To match a transformer to its site's voltage, an electrician moves one small connector on each of its three coils, with the supply off; 120 connectors are needed a year. Each coil has six copper studs, 20 mm in diameter with flat ends and M8 threads, in two columns 48 mm apart, and counted from the lowest each stud is 20 mm higher than the one before and in the other column. The connector joins any two successive studs, which gives five settings, and carries 48 A close to a hot winding, while the free studs beside it differ from it by about 345 V.

Successive studs are always √(48² + 20²) = 52 mm apart, so one straight link with two holes at 52 mm fits all five settings.

It is cut by laser from 4 mm copper, 22 mm wide with round ends. That covers the 20 mm studs with 1 mm to spare all round, so the whole stud face makes contact. At a 9 mm hole the section is 13 × 4 = 52 mm², and 48 A gives 0.9 A/mm², so the link adds little heat of its own.

The width also leaves room beside it. The nearest free stud's centre is 37 mm from the link's middle line, and after half the link and half the stud about 16 mm of air remain, ample for 345 V.

The 9 mm holes let M8 bolts find their threads when the studs stand slightly off. Tin plating keeps the contact faces from oxidising, because these joints are opened and made again on site.

The part in build123d (millimetres):

```python
"""Tap link."""

from math import dist
from build123d import *

TAP_ACROSS = 48
TAP_RISE = 20
TAP_LINK_T = 4
TAPS = [((k % 2 - 0.5) * TAP_ACROSS, (k - 2.5) * TAP_RISE) for k in range(6)]
CLEAR = {5: 5.5, 6: 6.6, 8: 9, 10: 11, 12: 13.5, 16: 17.5, 20: 22}  # clearance holes


def pierce(d, *points):
    """Holes right through, along z."""
    with Locations(*points):
        Hole(d / 2)


centres = dist(*TAPS[:2])
width = 22
t = TAP_LINK_T
d = CLEAR[8]

with BuildPart() as part:
    with BuildSketch():
        SlotCenterPoint((centres / 2, 0), (centres, 0), width)
    extrude(amount=t)
    pierce(d, (0, 0), (centres, 0))

result = part.part
```
